Each side of a toy robot's head ends in a round boss that needs a black cover. Measure from the boss's flat face, outward positive.

The boss has a bore of 15.1 mm, 1.8 mm deep, which then opens into the hollow head. Round the bore its face falls away gently, by 0.4 mm at 25 mm across; outside that it slopes back steeply. The head splits through the middle of the bore, and its rear half must still come off toward the rear with the cover in place.

The robot's arm swings past outside, so keep within 4 mm of the face. The cover carries nothing, but fingernails will try its edge, and it should look right at any angle of fitting. We use 200,000 a year.

A fully round piece looks the same however it is turned, so the fitter needn't line it up. It is 23.5 mm across, to cover most of the boss's face, and domed to 3 mm at the centre, which leaves 1 mm to the limit for the arm. The edge is low and rounded.

A ring-shaped spigot of 15 mm centres it in the bore with 0.05 mm all round for cement. Cement goes on the front half of the head only, so the rear half slides away. The spigot is 2.5 mm long and chamfered at its end.

I mould it in black ABS. The spigot is hollow, with a 1.3 mm wall, and the dome behind it is 1.7 mm thick at the centre; a solid plug would sink the visible face.

CAD program (CadQuery, mm):

```python
"""Ear cap."""

import cadquery as cq

EAR_D = 23.5
EAR_H = 3
EAR_SPIGOT = 15

r, s = EAR_D / 2, EAR_SPIGOT / 2
crown_r = ((r - 1) ** 2 + (EAR_H - 1.9) ** 2) / (2 * (EAR_H - 1.9))  # dome centred on the axis

result = (
    cq.Workplane("XZ")
    .moveTo(0, EAR_H - 1.7)
    .lineTo(s - 1.4, 0.8)
    .lineTo(s - 1.3, -2.5)
    .lineTo(s - 0.4, -2.5)
    .lineTo(s, -2.1)
    .lineTo(s, 0)
    .lineTo(r, 0)
    .lineTo(r, 0.8)
    .radiusArc((r - 1, 1.9), -1.2)
    .radiusArc((0, EAR_H), -crown_r)
    .close()
    .revolve(360, (0, 0, 0), (0, 1, 0))
)
```
